Two motors at a robot's elbow sit under a plastic cover that is open at the back. Part of that back is closed by the elbow casting; this piece closes the rest and holds the cover. Positions (x, z) lie on the casting's face, from the elbow joint's axis.

- Casting: it closes the back within 72 mm of the axis, and above a line from (50, −52) to (150, 85). M5 threads at (74, −4) and (104, 48).
- Cover: its rim lies in the plane of the casting's face. Its outside is at x = 208 in front and z = −72 below, with a 14 mm radius at the corner between them, and 3 mm walls that lean in by 1.5° away from the rim. Its top is cut away from x = 133 to 205 for the upper motor.
- M4 screws come through the cover 13 mm from the rim: in front at z = −38 and 24, below at x = 82. Only their heads can be reached.
- A 32 mm cable neck passes at (122, −18).
- Keep clear of a motor flange that reaches x = 45 in front and z = −45 below, and a bracket from z = 64 upward.
- Spatter and dust; 1,200 a year.

The piece is a flat wall with two edges for the cover to screw to, so it is laser-cut and folded from one sheet. DC01 at 2 mm bends cleanly and is soft enough to press clinch nuts into. Paint protects it.

The plate's main field covers x = 50 to 200 and z = −64 to 57, which leaves 5 mm to the motor flange. Two 5.5 mm holes fix it to the casting, and a 33 mm hole passes the cable neck.

That field alone, with its front corners cut clear of the bends, would leave three openings for spatter. Two would be along the bottom: one under the casting's round, from x = 21 to 50 and up to 17 mm high, and one up to 10 mm wide at the cut corner between the tabs. The third would be under the bracket, where the cover's top is cut away: 7 mm high, and 13 mm wide beside the upper front corner. So the bottom edge and its tab run on to x = 20, in a strip that stays below z = −50 to pass 5 mm under the motor flange, and the flat fills the corner between the tabs to 1 mm from the cover's inside, with a 2 mm slot beside each bend. Above the front tab, past another such slot, the flat runs out to x = 204, and from x = 135 to 204 it rises to z = 62, 2 mm short of the bracket.

One tab runs along the bottom and one up the front. They are folded 91.5° instead of 90°, so they lie flat against the cover's leaning walls. Each is 16 mm deep past its bend, enough for screws 13 mm from the rim.

The cover's screws can only be reached from outside, so three M4 clinch nuts sit in the tabs and nobody has to hold a nut inside.

The model, in CadQuery:

```python
"""Motor shield. The casting's face is at y = -33; the tabs and the cover stand from it toward +y."""

import math
import cadquery as cq

DRAFT = 1.5
CLEAR = {3: 3.4, 4: 4.5, 5: 5.5, 6: 6.6, 8: 9, 10: 11, 16: 18}  # ISO 273
CLINCH = {4: (5.4, 7.9), 5: (6.4, 8.7)}  # self-clinching nuts: shank, body
COVER_WALL = 3
ELBOW_BACK = -33
ELBOW_R = 72
EX, EY, EZ = cq.Vector(1, 0, 0), cq.Vector(0, 1, 0), cq.Vector(0, 0, 1)

COVER_LEAN = math.tan(math.radians(DRAFT))
COVER_SCREW_Y = 13  # from the rim of a motor cover
PLATE_T = 2
BEND_R = 1.5 * PLATE_T  # inside
TAB_SETBACK = COVER_WALL + 2.5 * PLATE_T * (COVER_LEAN + math.hypot(1, COVER_LEAN))
ELBOW_COVER_FRONT = 208
SHIELD_TABS = [
    (EX, [(ELBOW_COVER_FRONT - COVER_WALL, z) for z in (-38, 24)]),  # front cover screws
    (-EZ, [(82, COVER_WALL - ELBOW_R)]),  # bottom cover screw
]


def clinch_hole(out, x, z):
    """A hole square to a motor cover's drafted wall; the spot (x, z) lies on its inner face at the rim."""
    way = (out + EY * COVER_LEAN).normalized()
    point = cq.Vector(x, ELBOW_BACK + COVER_SCREW_Y, z) - out * (COVER_SCREW_Y * COVER_LEAN)
    plane = cq.Plane(origin=point - way * (PLATE_T + 1), xDir=out.cross(EY), normal=way)
    return cq.Workplane(plane).circle(CLINCH[4][0] / 2).extrude(PLATE_T + 2)


def cover_tab(a, b):
    """A bend on the shield's edge from a to b, and the tab beyond it."""
    width = math.dist(a, b)
    bend = (
        cq.Workplane("XZ")
        .rect(width, PLATE_T, centered=False)
        .revolve(90 + DRAFT, (0, -BEND_R), (-1, -BEND_R))
    )
    tab = (
        cq.Workplane("XY")
        .rect(width, 16, centered=False)
        .extrude(PLATE_T)
        .edges("|Z and >Y")
        .fillet(4)
        .rotate((0, 0, -BEND_R), (1, 0, -BEND_R), -90 - DRAFT)
    )
    edge = cq.Plane(
        origin=(b[0], ELBOW_BACK + PLATE_T, b[1]),
        xDir=(a[0] - b[0], 0, a[1] - b[1]),
        normal=(0, -1, 0),
    )
    return cq.Workplane(obj=bend.union(tab).val().moved(cq.Location(edge)))


SHIELD_SCREWS = [(74, -4), (104, 48)]
LEAD_HOLE = (122, -18)
SHIELD_FRONT, SHIELD_BOTTOM = ELBOW_COVER_FRONT - TAB_SETBACK, TAB_SETBACK - ELBOW_R
SHIELD_OUTLINE = [  # slots part the bends from the flat that runs on beside them
    (20, SHIELD_BOTTOM), (188, SHIELD_BOTTOM), (188, SHIELD_BOTTOM + 2), (190, SHIELD_BOTTOM + 2), (190, -68),
    (204, -68), (204, -56), (SHIELD_FRONT - 2, -56), (SHIELD_FRONT - 2, -54), (SHIELD_FRONT, -54),
    (SHIELD_FRONT, 41), (SHIELD_FRONT - 2, 41), (SHIELD_FRONT - 2, 43), (204, 43), (204, 62),
    (135, 62), (135, 57), (50, 57), (50, -50), (20, -50),
]
SHIELD_CORNERS = [(204, -68, 10), (204, 62, 3), (50, 57, 3), (50, -50, 3)]  # x, z, radius

shield = (
    cq.Workplane("XZ", origin=(0, ELBOW_BACK + PLATE_T, 0))
    .polyline(SHIELD_OUTLINE)
    .close()
    .pushPoints([LEAD_HOLE])
    .circle(33 / 2)
    .pushPoints(SHIELD_SCREWS)
    .circle(CLEAR[5] / 2)
    .extrude(PLATE_T)
)
for x, z, r in SHIELD_CORNERS:
    corner = cq.selectors.NearestToPointSelector((x, ELBOW_BACK + PLATE_T / 2, z))
    shield = shield.edges("|Y").edges(corner).fillet(r)

shield = shield.union(cover_tab((20, SHIELD_BOTTOM), (188, SHIELD_BOTTOM)), clean=True)
shield = shield.union(cover_tab((SHIELD_FRONT, -54), (SHIELD_FRONT, 41)), clean=True)

for out, spots in SHIELD_TABS:
    for x, z in spots:
        shield = shield.cut(clinch_hole(out, x, z))

result = shield
```
